This gear turns the drive unit of a driverless truck about its upright steering axis, 90° each way. 360 a year.

Take the steering axis and the top of the gear case as datum. The case has a centring boss of 89.9 mm, 10 high. A slewing ring's inner race sits 20 mm above the case, with a 115 mm bore to centre in. Its fixed outer race starts 2 mm higher. Eight M8 screws on a 139 mm circle, the first at 22.5°, clamp race and gear to the case.

The driving pinion has 18 teeth of module 3 and is 24 mm wide. Its axis is 162 mm away and its middle 10 mm up. The steering drive gives 215 N m, with 300 N m peaks.

A home sensor looks down from 26.5 mm at radius 129, angle 112.5°. It needs a steel target within 2 mm. Greased, indoors.

A centre distance of 162 mm at module 3 means 108 teeth in all, so this gear has 90 and the ratio is 5:1. The 20 mm between case and race sets its thickness.

At 215 N m the teeth carry 215 / 0.135 = 1.6 kN. That puts over 600 MPa on the flanks before any load factors, too much for soft steel. I use C45: cut from plate, turned, drilled and hobbed, with the teeth induction hardened.

The gear also joins two centred parts. Its 90 mm bore fits the case's boss. A spigot of 114.94 mm, 3 high, fits the race. Both are turned in one set-up so that they share an axis with the blank, and the spigot is ground after hardening.

Eight 9 mm holes pass the clamping screws. An M5 thread at radius 126 takes a cap screw. Its 5 mm head stands 1.5 mm below the sensor and can be replaced if it is struck.

The part in CadQuery (millimetres):

```python
"""Ring gear."""

import math
import cadquery as cq

PITCH = {3: 0.5, 4: 0.7, 5: 0.8, 6: 1, 8: 1.25, 10: 1.5, 12: 1.75, 16: 2, 20: 2.5}  # ISO metric coarse
FREE = {3: 3.4, 4: 4.5, 5: 5.5, 6: 6.6, 8: 9, 10: 11, 12: 13.5, 16: 17.5}  # clearance holes


def sin(angle):
    return math.sin(math.radians(angle))


def cos(angle):
    return math.cos(math.radians(angle))


def tan(angle):
    return math.tan(math.radians(angle))


def circle_of(diameter, count, start=0):
    return [(diameter / 2 * cos(start + 360 * k / count), diameter / 2 * sin(start + 360 * k / count)) for k in range(count)]


GEAR_T = 20
GEAR_BORE = 90
MODULE = 3
GEAR_TEETH = 90
BACKLASH = 0.25
RING_BORE = 115
RING_PILOT = 3
RING_SPIGOT = RING_BORE - 0.06
RING_INNER = circle_of(139, 8, 22.5)
HOME_MARK = (126 * cos(112.5), 126 * sin(112.5))  # the screw head that the sensor sees


def tapped(size, depth, origin):
    """A blind thread, with the core drilled three pitches further."""
    top = cq.Workplane("XY", origin=origin)
    thread = top.circle(size / 2).extrude(-depth)
    core = top.circle((size - PITCH[size]) / 2).extrude(-(depth + 3 * PITCH[size]), combine=False)
    return thread.union(core)


def gear_section(teeth):
    """Involute teeth, 20 degrees, with one tooth on +x."""
    pitch, root, tip = MODULE * teeth / 2, MODULE * (teeth / 2 - 1.25), MODULE * (teeth / 2 + 1)
    base = pitch * cos(20)
    middle = (root + tip) / 2 - 0.2 * MODULE

    def flank(radius):
        roll = math.acos(base / radius)
        return math.degrees((math.pi * MODULE / 2 - BACKLASH) / (2 * pitch) + tan(20) - math.radians(20) - math.tan(roll) + roll)

    def point(radius, side, turn):
        angle = turn + side * flank(radius)
        return radius * cos(angle), radius * sin(angle)

    step = 360 / teeth
    section = cq.Workplane("XY").moveTo(*point(root, -1, 0))
    for k in range(teeth):
        turn = k * step
        gap = turn + step / 2
        section = (
            section.threePointArc(point(middle, -1, turn), point(tip, -1, turn))
            .lineTo(*point(tip, 1, turn))
            .threePointArc(point(middle, 1, turn), point(root, 1, turn))
            .threePointArc((root * cos(gap), root * sin(gap)), point(root, -1, turn + step))
        )
    return section.close()


spigot = (
    cq.Workplane("XY", origin=(0, 0, GEAR_T))
    .circle(RING_SPIGOT / 2)
    .extrude(RING_PILOT)
    .faces(">Z")
    .chamfer(0.5)
)

gear = (
    gear_section(GEAR_TEETH)
    .extrude(GEAR_T)
    .union(spigot)
    .pushPoints([(0, 0)])
    .circle(GEAR_BORE / 2)
    .cutThruAll()
    .pushPoints(RING_INNER)
    .circle(FREE[8] / 2)
    .cutThruAll()
    .cut(tapped(5, 12, (*HOME_MARK, GEAR_T)))
)

result = gear
```
